At the top of a toy car's A-shaped frame, two legs meet at 90 degrees and a cross link joins the car's two sides. Lower down, beams tie the two legs together. This is the corner piece. Measure from the cross link's axis.

- Each leg ends in a socket whose mouth is 7.5 mm from the axis. Its cross-shaped bore is at least 10 mm deep; its slots are 4.1 and 2.2 mm wide, the wider one running parallel to the axis. It narrows to 6.76 mm across between 6.5 and 9.4 mm from the mouth. Two 1.8 mm screw holes run through it parallel to the axis, 2.5 and 7.5 mm from the mouth, and the piece must leave them open.
- The link has a cross-shaped plug, 6.82 mm across, with bars 3.9 and 2.0 mm thick. Beads 7.5 mm from its shoulder stand 7.1 mm across and must click into the far mouth of the piece's hole. The sockets' centre lines lie 3.8 mm beyond that shoulder.
- The link stands upright, so its cross is turned 45 degrees to the legs.
- The link puts 1 N on each corner piece.
- 40,000 are needed yearly, for assembly by hand.

The piece is a block with a hole for the link and two plugs at right angles. It is moulded in polypropylene, parted through the middle of the plugs, so it needs no slides.

The link's beads sit 7.5 mm from its shoulder, which sets the thickness at 7.5 mm. The plugs sit at half of that, 3.75 mm from either face; as the sockets lie 3.8 mm from the link's shoulder, 0.05 mm of play is left between shoulder and piece. The hole has eight lands 6.8 mm apart and eight lobes, so it takes the cross in steps of 45 degrees. Its mouths flare, which gives the beads room to click.

The body is 11 mm across with 2.4 mm corners cut off, leaving about 1.6 mm of plastic between the lobes and the flat sides. Both plugs start at shoulders 7.5 mm from the axis and run 10 mm into their sockets, where their two screw holes line up with the sockets' own. At 6.82 mm across they press 0.06 mm on the narrow part of the bore. They have no beads: with two legs held at 90 degrees, neither plug can slide out unless the legs spread, which the beams lower down prevent.

CAD program (CadQuery, mm):

```python
"""Elbow."""

from math import atan2, cos, hypot, pi, radians, sin, sqrt, tan
import cadquery as cq

DRAFT, BORE_DRAFT, LAND = 1, 0.6, 2.9  # a land is the straight length that grips in a moulded seat
BEAM_T = 7.5
SHOULDER_W = 7.4
HOLE_AF, LOBE_D, LOBE_AT, HOLE_FLARE = 6.8, 1.5, 3.2, 1.04
PLUG_AF = HOLE_AF + 0.02  # a finger's press on four of the eight lands, about 15 N a hole
PLUG_BAR, PLUG_CORNER = 3.9, 0.45  # the bar's corners lie 0.02 from the flanks of four lobes, which key the plug
PLUG_RIB, PLUG_L, LEAD_IN = 2, 10, 0.6
SMALL_D, SMALL_PITCH, SMALL_FIRST = 1.8, 5, 2.5  # screw holes in the plugs
ELBOW_AF, ELBOW_CORNER, ELBOW_SHOULDER = 11, 2.4, 7.5


def lean(depth):
    return depth * tan(radians(BORE_DRAFT))


def through_hole(d, half):
    """Formed by two pins that meet at z = 0."""
    outline = [(0, -half), (d / 2 + lean(half), -half), (d / 2, 0), (d / 2 + lean(half), half), (0, half)]
    return cq.Workplane("XZ").polyline(outline).close().revolve(360, (0, 0), (0, 1))


def flared(section, stations):
    """The section, scaled about the z axis at each (z, factor)."""
    wires = [section.scale(factor).translate(cq.Vector(0, 0, z)) for z, factor in stations]
    return cq.Workplane(obj=cq.Solid.makeLoft(wires, True))


def polar(r, angle):
    return r * cos(angle), r * sin(angle)


def lobed_hole():
    """Eight lands that grip a plug, and eight lobes that take its corners; both mouths are flared."""
    flat, step = HOLE_AF / 2, pi / 4
    lobe_x, lobe_y = polar(LOBE_AT, step / 2)
    half_land = lobe_y - sqrt((LOBE_D / 2) ** 2 - (flat - lobe_x) ** 2)
    r, turn = hypot(flat, half_land), atan2(half_land, flat)  # a land's ends
    hole = cq.Workplane("XY").moveTo(*polar(r, -turn))
    for k in range(8):
        hole = hole.lineTo(*polar(r, k * step + turn)).threePointArc(
            polar(LOBE_AT + LOBE_D / 2, (k + 0.5) * step), polar(r, (k + 1) * step - turn)
        )
    mouth = BEAM_T / 2 + 0.1
    return flared(hole.close().val(), [(-mouth, HOLE_FLARE), (-LAND, 1), (LAND, 1), (mouth, HOLE_FLARE)])


def plug(length=PLUG_L, pitch=SMALL_PITCH, count=2):
    """A cross-shaped plug from x = 0 to its tip; screw holes along z are placed from the tip."""
    r = PLUG_AF / 2
    side = [(0, r + LEAD_IN), (length - 2 * LEAD_IN, r + LEAD_IN), (length, r - LEAD_IN)]
    part = (
        cq.Workplane("YZ")
        .rect(PLUG_BAR, PLUG_AF)
        .extrude(length)
        .union(cq.Workplane("YZ").rect(PLUG_AF, PLUG_RIB).extrude(length))
        .edges("|X")
        .fillet(PLUG_CORNER)
    )
    for plane in ("XY", "XZ"):
        outline = [(x, -y) for x, y in side] + side[::-1]
        part = part.intersect(cq.Workplane(plane).polyline(outline).close().extrude(PLUG_AF, both=True))
    for k in range(count):
        part = part.cut(through_hole(SMALL_D, r + 0.5).translate((length - SMALL_FIRST - k * pitch, 0, 0)))
    return part


def make_elbow():
    ring = (
        cq.Workplane("XY")
        .sketch()
        .rect(ELBOW_AF, ELBOW_AF)
        .vertices()
        .chamfer(ELBOW_CORNER)
        .finalize()
        .extrude(BEAM_T / 2, both=True, taper=DRAFT)
    )
    shoulders = (
        cq.Workplane("XY")
        .polarArray(ELBOW_SHOULDER - 1.6, 0, 90, 2)
        .rect(3.2, SHOULDER_W)
        .extrude(BEAM_T / 2, both=True, taper=DRAFT)
    )
    arm = plug(PLUG_L + 0.2).translate((ELBOW_SHOULDER - 0.2, 0, 0))
    return (
        ring.union(shoulders)
        .cut(lobed_hole())
        .union(arm)
        .union(arm.rotate((0, 0, 0), (0, 0, 1), 90))
    )


result = make_elbow()
```
